Racks of profiles hang from a flight bar in an anodizing line. The bar has two parallel rails, one 20 mm above the other, and this is the upper one. Twelve a year are needed.

Along the rail from its middle:
- Spacers, 60 mm long and 30 mm wide, join the rails at 0, ±850, ±1,770 and ±2,550 mm.
- Lifting feet sit on top at ±1,770 mm, held by U-bolts 62 mm wide inside.
- Contact plates lie on both sides at ±2,110 mm, each fixed by two M10 bolts through the rail, 65 mm either side of that point and at mid-height.

The loaded bar, 500 kg, rests on supports 4,340 mm apart. This rail's half of the bending is 1.7 kNm. It carries process current and gets splashed with acid.

Current, acid splash and low weight together point to aluminium, and 6061-T6 can be welded to the spacers. Welding softens it locally to roughly 110 MPa, so I keep the stress well below that.

A 60 × 80 × 5 tube, set upright, sees about 65 MPa under 1.7 kNm. The 60 mm width fits the U-bolts with 1 mm to spare on each side and covers the 30 mm spacers with room for their seams.

The tube is sawn to 5,360 mm, which carries it 100 mm past the outermost spacers. Four 11 mm holes go straight through at mid-height, where bending stress is lowest, 2,045 and 2,175 mm from the middle on each side. There is no coating, because the contact plates need bare metal.

CAD program (FreeCAD, mm):

```python
"""Upper rail."""

import FreeCAD as App
import Part
from FreeCAD import Vector

BAR = (60, 80, 5, 10)  # w, h, wall, r
CLEAR = {3: 3.2, 4: 4.5, 5: 5.5, 6: 6.6, 8: 9, 10: 11, 12: 13.5, 14: 15.5, 16: 17.5}
UPPER_L = 5360
CONTACT_X = 2110
CONTACT_BOLT_X = 65


def rounded_bar(length, w, h, r):
    """A solid bar along X, centred on the origin, with rounded long edges."""
    bar = Part.makeBox(length, w, h, Vector(-length / 2, -w / 2, -h / 2))
    return bar.makeFillet(r, [e for e in bar.Edges if e.BoundBox.XLength > length / 2])


def hollow(length, tube):
    """A rectangular hollow section."""
    w, h, wall, r = tube
    outer = rounded_bar(length, w, h, r)
    inner = rounded_bar(length, w - 2 * wall, h - 2 * wall, r - wall)
    return outer.cut(inner)


length = UPPER_L

piece = hollow(length, BAR)
width = BAR[0]
holes = [
    Part.makeCylinder(CLEAR[10] / 2, 2 * width, Vector(x + dx, -width, 0), Vector(0, 1, 0))
    for x in (-CONTACT_X, CONTACT_X)
    for dx in (-CONTACT_BOLT_X, CONTACT_BOLT_X)
]
piece = piece.cut(holes)

result = piece
Part.show(result)
```
